We need the lid of a quadcopter's hub, which ties four arms together yet lifts off for repairs. Measure from the hub's centre, x right.

The arms lie on the diagonals. Each has two uprights, 2 mm thick and 30.2 mm high, which start 44 mm out and need holding as far as 64.5 mm. Their tabs, 12 mm long and 2 mm high, are centred 53.5 mm out and 15.5 mm to each side, and turned 2.5° to close outward. Four 30 mm posts with M3 bolts stand 43 mm out on the x and y axes; the bolts must clamp the uprights.

From above, hands must reach a 53 x 21 mm module near the centre and plugs out to x = ±32.5 and, near x = -19.5, to y = 33.3. A receiver case on the left has a key that hangs down past the plate, as far out as x = -33.1 on the axis and x = -34.2 at its ends, y = ±14.

At full thrust each arm lifts with 5 N, and each tab pushes inward with 7.5 N. Make 30 a year, cheaply.

Access from above turns the plate into a ring. Its opening comes to 33.3 mm from the centre on the axes and curves outward from there, just outside the plugs and 0.2 mm from the receiver case's key, and runs out to 48.5 mm toward the arms.

Phenolic laminate, 2 mm thick, is routed in one set-up. It is cheap and strong enough: on each side of a post the ring carries 2.5 N at up to 35 mm. Its section there, 15 mm less a 3.2 mm hole, has 7.9 mm³, so thrust causes about 11 MPa.

The sheet is also the spring. The uprights are 0.2 mm taller than the posts, and the bolts bend the ring down to take up part of that, which clamps the arms.

The slots are 12.04 mm long. That 0.04 mm of play lets the plate lift off, yet the tabs soon meet the slot ends under thrust. Reliefs in the long sides keep those ends whole.

CAD program (CadQuery, mm):

```python
"""Top plate."""

import math
import cadquery as cq

SIDES = (1, -1)
ARM_ANGLES = (45, 135, 225, 315)  # rear right, rear left, front left, front right
SHEET = 2  # as measured on the batch
M3_HOLE = 3.2
HUB_CORNER_R, HUB_CORNER_W = 64.5, 34
HUB_WAIST = 48.3
RIM_WAIST, RIM_CORNER_R, RIM_CORNER_W = 33.3, 48.5, 12
POST_R = 43
INSIDE_R = 1  # the cutter leaves round corners
WEB_Y, WEB_TOE = 15, 2.5  # middle plane at the hub's corner, and its angle to the arm
HUB_TAB = (53.5, 12)
TOP_PLAY = 0.04  # lengthwise in the top plate, which lifts off for service
SLOT_W = SHEET + 0.04
SLOT_RELIEF_R = 0.65


def turned(angle, x, y):
    c, s = math.cos(math.radians(angle)), math.sin(math.radians(angle))
    return x * c - y * s, x * s + y * c


def web_place(side, x):
    """A point of a web's middle plane, in the arm's plan."""
    corner = cq.Location((HUB_CORNER_R, side * WEB_Y, 0), (0, 0, 1), -side * WEB_TOE)
    return corner * cq.Location((x - HUB_CORNER_R, 0, 0))


def hub_shape(corner_r, corner_w, waist):
    """Four straight corners joined by concave sides."""
    shape = cq.Workplane("XY").moveTo(*turned(ARM_ANGLES[0], corner_r, -corner_w / 2))
    for a in ARM_ANGLES:
        shape = shape.lineTo(*turned(a, corner_r, corner_w / 2)).threePointArc(
            turned(a + 45, waist, 0), turned(a + 90, corner_r, -corner_w / 2)
        )
    return shape.close()


def tab_slot(length):
    """Its reliefs lie in the long sides, so that both ends stay whole."""
    x, y, r = length / 2, SLOT_W / 2, SLOT_RELIEF_R
    return (
        cq.Workplane("XY")
        .moveTo(x, -y)
        .lineTo(x, y)
        .threePointArc((x - r, y + r), (x - 2 * r, y))
        .lineTo(-x + 2 * r, y)
        .threePointArc((-x + r, y + r), (-x, y))
        .lineTo(-x, -y)
        .threePointArc((-x + r, -y - r), (-x + 2 * r, -y))
        .lineTo(x - 2 * r, -y)
        .threePointArc((x - r, -y - r), (x, -y))
        .close()
    )


def hub_blank(slot_length):
    """The plate before its opening is cut: outline, slots for the uprights' tabs, and post holes."""
    blank = hub_shape(HUB_CORNER_R, HUB_CORNER_W, HUB_WAIST).extrude(SHEET)
    slot = tab_slot(slot_length).extrude(SHEET).val()
    for a in ARM_ANGLES:
        arm = cq.Location((0, 0, 0), (0, 0, 1), a)
        for s in SIDES:
            blank = blank.cut(cq.Workplane(obj=slot.moved(arm * web_place(s, HUB_TAB[0]))))
    posts = cq.Workplane("XY").polarArray(POST_R, 0, 360, 4).circle(M3_HOLE / 2).extrude(SHEET)
    return blank.cut(posts)


window = hub_shape(RIM_CORNER_R, RIM_CORNER_W, RIM_WAIST).extrude(SHEET).edges("|Z").fillet(INSIDE_R)
plate = hub_blank(HUB_TAB[1] + TOP_PLAY).cut(window)

result = plate
```
